Each folding arm of a drone presses upward on the body's upper plate while it flies, and slides along that plate when it is folded. One small piece at the arm's lock has to carry this and also house the end of the lock. Heights are from the top of the lower plate.

- Underside of the upper plate, anodised aluminium: 42.2 mm.
- Top of the arm's root: 41.1 mm. It has an upright 14 mm bore through a 6 mm lug, with a 0.4 mm chamfer and free room below.
- Lock pin, 11.95 mm across, on the bore's axis: its top is at 36.1 mm when locked. It must be guided, and stopped after rising 4 mm.
- Lock spring, 7.6 mm outside: its upper end sits at 40.1 mm and pushes with 11 to 16 N.
- Upward load: 1,080 N in flight. Folding is by hand, unloaded, through 60°.
- No lubrication; wet with spray. 80 a year.

A dry sliding face against anodised aluminium, in the wet, suggests acetal, and the piece is round, so it is turned from bar.

It is a flanged cup, upside down. The flange is 20 mm across and 1 mm thick, which leaves 0.1 mm under the upper plate when the arm sits midway. Its bearing ring on the lug, outside the chamfer, has 142 mm², so 1,080 N gives 7.6 N/mm², a modest pressure for acetal.

The body is 14.08 mm across, a light press in the 14 mm bore, so it stays put when the arm is handled. It reaches 13 mm down from the sliding face. The 12.1 mm bore guides the pin over about 7 mm even when locked. The floor is 2 mm thick, which puts the spring's seat at 40.1 mm and stops the pin after exactly its 4 mm.

The model, in build123d:

```python
"""Thrust pad, drawn upside down: z = 0 is the face that slides under the upper plate, and +Z points down into the arm.
Its cup guides the lock pin, seats the spring and ends the pin's travel."""

from build123d import *

SEAT_BORE = 14
THRUST_D = 20
THRUST_T = 1
LOCK_CUP_L = 13
LOCK_CUP_FLOOR = 2
LOCK_CUP_BORE = 12.1


def turned(*corners):
    """A round piece about Z, from its half section as (radius, z)."""
    with BuildPart() as piece:
        with BuildSketch(Plane.XZ):
            Polygon(*corners, align=None)
        revolve(axis=Axis.Z)
    return piece.part


r, bore = SEAT_BORE / 2 + 0.04, LOCK_CUP_BORE / 2

result = turned((0, 0), (THRUST_D / 2 - 0.3, 0), (THRUST_D / 2, 0.3), (THRUST_D / 2, THRUST_T), (r, THRUST_T), (r, LOCK_CUP_L - 0.4), (r - 0.4, LOCK_CUP_L),
              (bore, LOCK_CUP_L), (bore, LOCK_CUP_FLOOR), (0, LOCK_CUP_FLOOR))
```
